- Keeps a thin steel release strip flat against a drawer rail while it slides.
- Datum: the rail's middle line and the guide's own middle.
- Rail: 1 mm sheet. Two 2.2 mm holes 10 mm each side of the middle, countersunk to 3.2 mm on the far face, which must stay flush.
- Strip: 1 mm thick, lying on the rail, edges 5.3 and 7.8 mm below the middle line. It slides 1.4 mm each way and must not bind.
- The rail's flange begins 8 mm below the middle line.
- A stop block passes more than 6 mm above the middle line.
- 4 mm of room outward from the rail's face.
- No grease; warm, dry air.
- Four in each tray, 8,000 a year.

Steel has to slide dry on this piece, so it is moulded in acetal. The body is 30 x 12.6 mm and 2.4 mm thick, and it stays below the stop block's path.

A step along its lower side bridges the strip with 0.2 mm to spare in thickness and at the upper edge. The rail's flange guards the lower edge, so the step can stay open there and needs no slide in the mould. The roof over the strip is 1.2 mm thick.

Screws or rivets would need heads in the little room there is. Two moulded pegs go through the rail instead and are staked into the countersinks. As moulded they are 2 mm thick and 1.53 mm long, 4.8 mm³, which is just what the hole and its countersink hold. They end flush.

The model, in FreeCAD:

```python
"""Strip guide, drawn with its pegs staked. The mould makes them straight, 2 mm thick and 1.53 mm long."""

import FreeCAD as App
import Part
from FreeCAD import Vector

T = 1  # the rail's sheet, and the strip
SIDES = (-1, 1)
STRIP_LOW, STRIP_HIGH = -7.8, -5.3
GUIDE_PEG = 10
PEG_HOLE, PEG_HEAD = 2.2, 3.2  # plastic pegs, staked flush into countersinks


def block(xs, ys, zs):
    size = [b - a for a, b in (xs, ys, zs)]
    return Part.makeBox(*size, Vector(xs[0], ys[0], zs[0]))


def peg(x, y):
    sink = (PEG_HEAD - PEG_HOLE) / 2
    head = Part.makeCone(PEG_HEAD / 2, PEG_HOLE / 2, sink, Vector(x, y, -T))
    shank = Part.makeCylinder(PEG_HOLE / 2, T - sink, Vector(x, y, -T + sink))
    return head.fuse(shank)


def strip_channel():
    return block((-16, 16), (STRIP_LOW - 1, STRIP_HIGH + 0.2), (0, T + 0.2))


guide = Part.makeBox(30, 12.6, 2.4, Vector(-30 / 2, -1.4 - 12.6 / 2, 0))
upright = [e for e in guide.Edges if abs(e.tangentAt(e.FirstParameter).z) > 0.99]
guide = guide.makeFillet(1.5, upright)
guide = guide.cut(strip_channel())
guide = guide.multiFuse([peg(s * GUIDE_PEG, 0) for s in SIDES]).removeSplitter()

result = guide
Part.show(result)
```
